A laser scanner looks out through a 12 mm high slot between the base cover of a shop robot and the light ring above it; this part holds those two apart and hides what passes between them, 1,000 a year. With x rearward from the robot's centre, the scanner is 76 mm across at x −96 and must see the half circle ahead, two receivers of 20 by 12 mm stand at x −81, y ±134, a column and looms fill 120 by 200 mm round x 26, and four M4 screws clamp the stack at x −30, y ±115 and x 100, y ±85. The ring above reaches about 150 mm from the centre, and the flat cover below has a sprue mark at x 104 and a 10 mm hole at x 122.

Seen from outside this is only a dark wall at the back of a slot, so I make it a shallow tray: floor, outer wall and four pillars, moulded in dark grey ABS with 2.5 mm walls.

The wall follows a rounded square 143.5 mm to each side, inside the ring's edge. Ahead of x −69 it stops, which leaves the receivers 2 mm at the floor and 1.6 mm at the top, where the wall leans toward them, and the scanner its half circle. Across the front it curves back to x −52 behind the scanner, at least 5.6 mm clear of its body.

The pillars are hollow, 9 mm across at the top and 12 mm high. They carry the screws' clamping, so the thin wall does not. The floor is open over 128 by 210 mm for column and looms.

The sprue enters under the floor at x 122, and its mark stands in the cover's hole. A 10 mm hole at x 104 clears the cover's own mark, so the faces meet flat.

The model, in CadQuery:

```python
"""Slot liner, drawn in its place in the robot: z counts up from the shop floor."""

import math
import cadquery as cq

UP = (0, 0, 1)
DOWN = (0, 0, -1)
SIDES = (1, -1)
CLEAR = {2.2: 2.5, 2.9: 3.4, 3: 3.4, 3.5: 4, 4: 4.5, 5: 5.5, 6: 6.6, 10: 11}  # clearance holes by screw
THIN_WALL = 2.5
DRAFT = 0.7
SLOT_Z = 212
RIM_Z = 224
LINER_ROWS = [(SLOT_Z, -144, 146, 143.5, 3.1), (RIM_Z, -144.5, 146.5, 144, 3.1)]
SKIRT_GATE_X = 104
GATE_ROOM = 10
SLOT_SCREWS = [(x, side * y) for x, y in ((-30, 115), (100, 85)) for side in SIDES]
LOOM_X, LOOM_L, LOOM_W = 26, 128, 210  # opening for the column's foot and the looms
LINER_FRONT, LINER_TIP = -52, -69  # hollow front of the slot's wall, behind the scanner
LIDAR_X = -96
LIDAR_D = 76
LUG_X, LUG_Y, LUG_W = -98, 47, 12  # the scanner's plate is screwed down from above, by two lugs


def peg(point, axis, length, d, draft=DRAFT):
    """A drafted pin that is d across at the point and grows along the axis."""
    point, axis = cq.Vector(*point), cq.Vector(*axis)
    if draft:
        return cq.Solid.makeCone(d / 2, d / 2 + length * math.tan(math.radians(draft)), length, point, axis)
    return cq.Solid.makeCylinder(d / 2, length, point, axis)


def bore(point, axis, length, d):
    return peg(point, axis, length, d, 0)


def eased(rows, count):
    """Rows at even steps, on curves that pass through the given ones and never overshoot them."""
    steps = [math.hypot(b[0] - a[0], max(abs(v - u) for u, v in zip(a[1:4], b[1:4]))) for a, b in zip(rows, rows[1:])]
    rates = [[(v - u) / h for u, v in zip(a, b)] for a, b, h in zip(rows, rows[1:], steps)]
    slopes = [rates[0], *([2 * p * q / (p + q) if p * q > 0 else 0 for p, q in zip(a, b)] for a, b in zip(rates, rates[1:])), rates[-1]]
    out = []
    for i in range(count):
        s, k = i * sum(steps) / (count - 1), 0
        while k < len(steps) - 1 and s > steps[k]:
            s, k = s - steps[k], k + 1
        t, h = s / steps[k], steps[k]
        out.append([(1 + 2 * t) * (1 - t) ** 2 * a + t * (1 - t) ** 2 * h * p + t * t * (3 - 2 * t) * b + t * t * (t - 1) * h * q for a, b, p, q in zip(rows[k], rows[k + 1], slopes[k], slopes[k + 1])])
    return out


def between(curve, x):
    """The height of a chain of points at x."""
    k = min(max(sum(p[0] <= x for p in curve), 1), len(curve) - 1)
    (x0, y0), (x1, y1) = curve[k - 1][:2], curve[k][:2]
    return y0 + (y1 - y0) * (x - x0) / (x1 - x0)


def sunk(rows, depth, shut, count):
    """Rows of the surface that lies at a depth under the skin. shut names the closed ends; an open end runs 1 further."""
    fine, curves = eased(rows, 8 * count - 7), []
    for column, inward in ((1, 1), (2, -1), (3, -1)):
        leans = [math.atan2(b[column] - a[column], b[0] - a[0]) for a, b in zip([fine[0], *fine], [*fine[1:], fine[-1]])]
        curves.append([(r[0] - inward * depth * math.sin(a), r[column] + inward * depth * math.cos(a)) for r, a in zip(fine, leans)])
    first = rows[0][0] + (depth if "start" in shut else -bool(depth))
    last = rows[-1][0] - (depth if "end" in shut else -bool(depth))
    levels = [p[0] for p in curves[2][::8]]
    levels = [first + (z - levels[0]) * (last - first) / (levels[-1] - levels[0]) for z in levels]
    return [(z, *(between(c, z) for c in curves), r[4]) for z, r in zip(levels, fine[::8])]


def girth(x0, x1, half, n, mid=None):
    """24 points round a section that is widest at mid, from its back by its +y side."""
    mid, points = (x0 + x1) / 2 if mid is None else mid, []
    for k in range(24):
        c, s = math.cos(k * math.pi / 12), math.sin(k * math.pi / 12)
        r = (abs(c) ** n + abs(s) ** n) ** (-1 / n)
        points.append((mid + c * r * (x1 - mid if c > 0 else mid - x0), half * s * r))
    return points


def slot_openings(z, height):
    """Where scanner, uprights, looms and the four long screws pass the slot."""
    plane = cq.Workplane("XY", origin=(0, 0, z))
    looms = plane.center(LOOM_X, 0).rect(LOOM_L, LOOM_W).extrude(height).edges("|Z").fillet(15)
    scanner = plane.pushPoints([(LIDAR_X, 0)]).circle(LIDAR_D / 2 + 2).extrude(height)
    lugs = plane.pushPoints([(LUG_X, 0)]).slot2D(2 * LUG_Y + LUG_W + 4, LUG_W + 4, 90).extrude(height)
    screws = plane.pushPoints(SLOT_SCREWS).circle(CLEAR[4] / 2).extrude(height)
    return looms.union(scanner).union(lugs).union(screws)


def liner_body(depth):
    """A tray whose front is hollowed behind the scanner."""
    wires = []
    for z, x0, x1, half, n in sunk(LINER_ROWS, depth, "start", 2):
        points, back = [cq.Vector(x, y, z) for x, y in girth(x0, x1, half, n)], depth - (z - SLOT_Z) / 30
        tip = half * (1 - ((x0 + x1 - 2 * (LINER_TIP + back)) / (x1 - x0)) ** n) ** (1 / n)
        start, end = cq.Vector(LINER_TIP + back, -tip, z), cq.Vector(LINER_TIP + back, tip, z)
        wall = cq.Edge.makeSpline([start, *points[17:], *points[:8], end], parameters=[0.25, *range(1, 16), 15.75])
        front = cq.Edge.makeThreePointArc(end, cq.Vector(LINER_FRONT + back, 0, z), start)
        wires.append(cq.Wire.assembleEdges([wall, front]))
    return cq.Workplane(obj=cq.Solid.makeLoft(wires, True))


hollow = liner_body(THIN_WALL).edges("not >Z").fillet(THIN_WALL / 2)
liner = liner_body(0).cut(hollow)
for x, y in SLOT_SCREWS:
    liner = liner.union(peg((x, y, RIM_Z), DOWN, RIM_Z - SLOT_Z - 1, 9))
liner = liner.cut(slot_openings(SLOT_Z, RIM_Z - SLOT_Z))
liner = liner.cut(bore((SKIRT_GATE_X, 0, SLOT_Z), UP, THIN_WALL + 1, GATE_ROOM))

result = liner
```
